- This part joins the tops of two posts and anchors the arms of a demonstration stand on both sides.
- Datum: mid-length, on the centre line.
- Posts: 30 x 30 mm, at ±85 mm along the part. An M8 button screw already stands in each, its head 14 mm wide and 4.4 mm high, with the underside 2.1 mm above the post's top. The part must slide on lengthwise over these heads, which are then tightened from above.
- Side stubs: 30 x 30 mm, butting against both sides at ±85 mm. Through each comes an M6 screw at mid height, whose tip stops 7.1 mm short of the centre plane.
- Pull on each M6 screw: 230 N beyond its preload.
- Visitors can touch the ends.
- 25 a year.

A slot along the underside is what lets the part slide over standing screw heads, so stock 30 x 30 profile in 6063-T6 suits it. It is sawn to 210 mm, which leaves 5 mm beyond each post.

Above each post a 6 mm hole runs straight down through the core, and the key passes through it to the M8 head.

The profile's two side faces are closed, with hollow voids behind the skin. I use those voids for slot nuts pushed in from the ends. Four 6.6 mm holes at ±85 mm, only 4.6 mm deep, open the skin for the M6 screws. The nuts pull on the inside of the skin, and the vertical key hole stays clear of the screw tips.

Since hands reach the ends, the beam is tumbled before anodising.

The model, in CadQuery:

```python
"""Beam."""

import cadquery as cq

SIDES = (-1, 1)
TAP_DRILL = {3: 2.5, 4: 3.3, 5: 4.2, 6: 5, 8: 6.8, 20: 18.5}
CLEARANCE = {3: 3.4, 4: 4.5, 5: 5.5, 6: 6.6}
PROFILE = 30
PROFILE_CORNER = 2
SLOT_MOUTH, SLOT_LIP, SLOT_WIDE, SLOT_KNEE, SLOT_DEEP, SLOT_FLOOR = 8.2, 2.1, 16.6, 4.6, 9, 8  # slot 8 of the 30 series
SLOT_ROUND = 0.5
CORNER_VOID, CORNER_VOID_AT = 3.6, 11.6
BEAM_L = 210
POST_Y = 85
KEY_HOLE = 6  # lets a hexagon key reach a screw head inside a slot


def slot_outline(opened=True):
    """A T-slot under a face that lies on y = 0; a closed one is a void behind the skin."""
    half = [(SLOT_WIDE / 2, -SLOT_LIP), (SLOT_WIDE / 2, -SLOT_KNEE), (SLOT_FLOOR / 2, -SLOT_DEEP)]
    if opened:
        half = [(SLOT_MOUTH / 2, 1), (SLOT_MOUTH / 2, -SLOT_LIP), *half]
    points = [(-x, y) for x, y in half] + half[::-1]
    slot = cq.Sketch().polygon([*points, points[0]])
    corners = slot.vertices("not >Y") if opened else slot.vertices()
    return corners.fillet(SLOT_ROUND).reset()


def rail(length, key_holes=()):
    """30 x 30 with two opposite slots, which open toward +y and -y."""
    bar = cq.Workplane("XY").box(PROFILE, PROFILE, length).edges("|Z").fillet(PROFILE_CORNER)
    for turn in range(0, 360, 90):
        slot = (
            cq.Workplane("XY")
            .placeSketch(slot_outline(turn % 180 == 0))
            .extrude(length / 2, both=True)
            .translate((0, PROFILE / 2, 0))
            .rotate((0, 0, 0), (0, 0, 1), turn)
        )
        bar = bar.cut(slot)
    end = cq.Workplane("XY", origin=(0, 0, length / 2))
    bar = (
        bar.copyWorkplane(end)
        .rarray(2 * CORNER_VOID_AT, 2 * CORNER_VOID_AT, 2, 2)
        .hole(CORNER_VOID)
        .copyWorkplane(end)
        .pushPoints([(0, 0)])
        .hole(TAP_DRILL[8])
    )
    if key_holes:
        bar = (
            bar.copyWorkplane(cq.Workplane("XZ", origin=(0, -PROFILE / 2, 0)))
            .pushPoints([(0, z) for z in key_holes])
            .hole(KEY_HOLE)
        )
    return bar


beam = rail(BEAM_L, key_holes=(-POST_Y, POST_Y))
for s in SIDES:
    side = cq.Plane(origin=(s * PROFILE / 2, 0, 0), xDir=(0, 1, 0), normal=(s, 0, 0))
    beam = (
        beam.copyWorkplane(cq.Workplane(side))
        .pushPoints([(0, t * POST_Y) for t in SIDES])
        .hole(CLEARANCE[6], SLOT_KNEE)  # lets the tie screws reach slot nuts in the closed voids
    )

result = beam
```
